A ground steel rod, 49.83 mm in diameter, slides 208 mm in and out of a spring housing on a robot, slowly and in coolant spray, and needs a greased guide in the housing's nose. The nose has a 60 mm bore, 100 mm long, with grease arriving radially from above 8 mm behind its front face; a 50 × 60 × 7 mm wiper must sit at the front, and a circlip for a 60 mm shaft can go on at the inner end. The eye on the rod's end, 80 × 40 mm, comes within 15.8 mm of the nose in service, and when it is unpinned it must come to rest on the guide with the springs' 20 kN. One per robot makes 400 a year.

Slow sliding under grease suits phosphor bronze, turned in one piece with its flange.

The flange is 80 mm across and 12 thick. In service the eye stays 3.8 mm clear of it. Unpinned, the eye lands there and the flange passes the 20 kN straight into the nose, at roughly 28 MPa on the faces that touch.

The body is 60.09 mm for a press fit. It runs 8 mm past the inner end of the bore, where a groove takes the circlip, so the guide can't creep out.

The bore is 50 mm, and the play allows for the bush closing in as it is pressed home. An inner groove, 6 mm wide and 53 across, lies 8 mm behind the flange and is fed by a 5 mm hole, so grease spreads all round the rod. The wiper's seat is 8 mm deep, which leaves the 7 mm wiper below the face where the eye lands.

The model, in FreeCAD:

```python
"""Rod guide."""

import FreeCAD as App
import Part
from FreeCAD import Vector

Y, Z = Vector(0, 1, 0), Vector(0, 0, 1)
LEAD_IN = 1
PRESS = 0.09
BUSH_D, BUSH_FLANGE, GUIDE_L, WIPER, WIPER_SEAT = 60, (80, 12), 100, (50, 60, 7), 4
GREASE_GROOVE = (53, 6)
GREASE_AT = 8
CIRCLIP, CIRCLIP_AT, GUIDE_TAIL = (57, 68, 2), GUIDE_L + 1, 8  # DIN 471 60: groove, outside, thickness
ROD_D = 50


def turned(section):
    """Revolves (radius, z) about z."""
    points = [Vector(r, 0, z) for r, z in section]
    face = Part.Face(Part.makePolygon(points + points[:1]))
    return face.revolve(Vector(0, 0, 0), Z, 360)


def disc(d, z0, z1):
    return Part.makeCylinder(d / 2, z1 - z0, Vector(0, 0, z0))


def ring_groove(root, z0, z1):
    return disc(2 * root, z0, z1).cut(disc(root, z0, z1))


def steps(*lands, bore=False, lead=LEAD_IN):
    """One side of a turned section from lands (diameter, from, to), with a lead-in at each end."""
    line = [(d / 2, z) for d, *ends in lands for z in ends]
    (r0, z0), (r1, z1), way = line[0], line[-1], lead if bore else -lead
    return [(r0 + way, z0), (r0, z0 + lead), *line[1:-1], (r1, z1 - lead), (r1 + way, z1)]


def lathe_body(outside, inside):
    return turned(outside + inside[::-1])


GUIDE = (steps((BUSH_D + PRESS, -GUIDE_L - GUIDE_TAIL, 0), (BUSH_FLANGE[0], 0, BUSH_FLANGE[1])),
         steps((ROD_D, -GUIDE_L - GUIDE_TAIL, WIPER_SEAT), (WIPER[1], WIPER_SEAT, BUSH_FLANGE[1]), bore=True, lead=0.5))
GREASE_HOLE = (5, 5)  # diameter, depth
CIRCLIP_GROOVE = CIRCLIP[2] + 0.15

groove, width = GREASE_GROOVE
guide = lathe_body(*GUIDE)
guide = guide.cut(ring_groove(CIRCLIP[0], -CIRCLIP_AT - CIRCLIP_GROOVE, -CIRCLIP_AT))
guide = guide.cut(disc(groove, -GREASE_AT - width / 2, -GREASE_AT + width / 2))

d, depth = GREASE_HOLE
guide = guide.cut(Part.makeCylinder(d / 2, depth, Vector(0, (BUSH_D + PRESS) / 2, -GREASE_AT), -Y))

result = guide.removeSplitter()
Part.show(result)
```
